The stop of a tape feeder's sprocket is a ball bearing, 1.5 x 4 x 2 mm, that drops between round crests on the wheel. We need the pin that carries this bearing on its pawl.

The pawl is a steel plate 1.5 mm thick, with a nose 4.8 mm wide. Nothing may stand out behind it. On the other side, the rim of the turning sprocket passes 2.5 mm from the plate's face, right across the end of the pin. The bearing has to run freely between plate and rim. Its inner ring is 2.6 mm across outside.

The spring presses the bearing on the crests with 13.5 N, square to the pin. The bearing must not work loose or shift on the pin, since it sets the tape's position within ±0.05 mm. It never needs changing by itself.

Each feeder has two; we make 20,000 feeders a year.

Only 0.5 mm is to spare beside the bearing, so there is no room for a head or a clip. The pin is pressed into the plate, 2.02 mm in a 2 mm hole and flush behind. The inner ring is bonded on a 1.48 mm journal, where 0.02 mm of play leaves a film for the retaining compound.

The pressed part runs on 0.15 mm beyond the plate and forms a shoulder. It touches only the inner ring, since its 2.02 mm is less than that ring's 2.6 mm, and it keeps the turning outer ring off the pawl. The journal ends flush with the bearing, which leaves 0.35 mm to the sprocket's rim.

The load acts at the bearing's middle, 1 mm from the shoulder: 13.5 × 1 = 13.5 N mm on a section of 0.32 mm³ gives 42 MPa. Nothing rubs on the pin, so unhardened 303 is enough. It turns freely, and the pin is turned and parted straight from the bar.

CAD program (FreeCAD, mm):

```python
"""Detent pin. Pressed into the pawl, flush at z = 0; the roller's inner ring is bonded on against its shoulder."""

import FreeCAD as App
import Part
from FreeCAD import Vector

TIGHT = 0.02  # the interference of a pressed pin
EDGE_BREAK = 0.2
DETENT_W = 2
DETENT_GAP = 0.15
DETENT_JOURNAL, DETENT_PIN_SEAT = 1.48, 2
PAWL_T = 1.5


def turned(corners):
    """A section (radius, z), revolved about Z."""
    points = [Vector(x, 0, z) for x, z in corners]
    face = Part.Face(Part.makePolygon(points + points[:1]))
    return face.revolve(Vector(0, 0, 0), Vector(0, 0, 1), 360)


seat, r, shoulder = (DETENT_PIN_SEAT + TIGHT) / 2, DETENT_JOURNAL / 2, PAWL_T + DETENT_GAP
end = shoulder + DETENT_W
pin = turned([(0, 0), (seat, 0), (seat, shoulder), (r, shoulder), (r, end - EDGE_BREAK), (r - EDGE_BREAK, end), (0, end)])

result = pin
Part.show(result)
```
